- Piston of a double-acting air gripper: 32 mm bore, 0.7 MPa, 7.5 mm stroke, 180 cycles a minute.
- Datum: underside of a flat ring clamped between piston and rod; Z up. The piston lies below it.
- The rod's spigot, 7.95 mm across, reaches down to Z −4.7. An O-ring, 8 x 1.5 mm, seals round it.
- An M5 x 20 cap screw from below pulls the piston to the rod with about 4 kN; the rod's thread starts at Z 2.5.
- A ring magnet, 28 x 18 x 4 mm, must be held against the datum ring.
- Seal: 32 x 24 x 3 mm.
- A bumper, 20 mm outside and 13 mm inside, meets the underside at Z −11.6.
- The piston also steadies the rod: up to 256 N sideways on one edge.
- Greased; 3,000 a year.

Since it also works as a bearing, the piston needs a hard skin and true lands. It is turned from 6061-T6, with lands, groove, hub and socket in one chucking, and hard anodised.

The lands are 31.85 mm across. Each bears over about 1.6 mm beside its chamfer: 256 / (31.85 x 1.6) = 5 MPa. Between them lies the seal's groove, 24 mm in diameter and 3.5 mm wide.

The hub is 17.8 mm across and 3.9 mm high, so the 4 mm magnet is nipped by 0.1 mm. Inside it, an 8 mm socket, 5 mm deep, centres the spigot without bottoming. The O-ring's seat is 10.3 mm wide, which squeezes the 1.5 mm cord to about 1.2 mm.

The screw's seat is 4 mm deep, which leaves a 2.6 mm web: 4,000 / (π x 8 x 2.6) = 61 MPa in shear. The 5 mm head stands out by 1 mm, into the bumper's open middle.

CAD program (CadQuery, mm):

```python
"""Piston, z up from its underside: z = 0 here is Z -11.6 in the brief."""

import cadquery as cq

EDGE = 0.3  # broken edges
LEAD = 0.5  # lead-in chamfers
BORE_D = 32
MAGNET_BORE = 18
MAGNET_T = 4
MAGNET_NIP = 0.1  # the hub is so much shorter than the magnet
PISTON_D, PISTON_T = BORE_D - 0.15, 7.7  # its hard anodised lands are the rod's second bearing
HUB_D, HUB_H = MAGNET_BORE - 0.2, MAGNET_T - MAGNET_NIP
PISTON_H = PISTON_T + HUB_H
SEAL_GROOVE_D, SEAL_GROOVE_W = 24, 3.5  # for a piston seal 32 x 24 x 3
HEAD_SEAT_D = 9.5
HEAD_SEAT_DEPTH = 4
SCREW_HOLE = 5.5
SOCKET_D, SOCKET_DEPTH = 8, 5  # takes the rod's spigot
GASKET_SEAT_D = 10.3
GASKET_SEAT_DEPTH = 2

hub = cq.Workplane("XY").circle(HUB_D / 2).extrude(PISTON_H).faces(">Z").edges().chamfer(LEAD)
piston = (
    cq.Workplane("XY")
    .circle(PISTON_D / 2)
    .extrude(PISTON_T)
    .edges("%CIRCLE")
    .chamfer(LEAD)
    .union(hub)
)

# Seal groove
groove = (
    cq.Workplane("XY")
    .workplane(offset=PISTON_T / 2)
    .circle(BORE_D / 2)
    .circle(SEAL_GROOVE_D / 2)
    .extrude(SEAL_GROOVE_W / 2, both=True)
)
piston = piston.cut(groove)

# Screw seat below; rod socket and O-ring seat above
piston = (
    piston.faces("<Z")
    .workplane(origin=(0, 0, 0))
    .cboreHole(SCREW_HOLE, HEAD_SEAT_D, HEAD_SEAT_DEPTH)
    .faces(">Z")
    .workplane(origin=(0, 0, PISTON_H))
    .cboreHole(SOCKET_D, GASKET_SEAT_D, GASKET_SEAT_DEPTH, SOCKET_DEPTH)
)
for z in (0, PISTON_H, PISTON_H - GASKET_SEAT_DEPTH):
    piston = (
        piston.faces(cq.selectors.NearestToPointSelector((0, 0, z)))
        .edges(cq.selectors.RadiusNthSelector(0))
        .chamfer(EDGE)
    )

result = piston
```
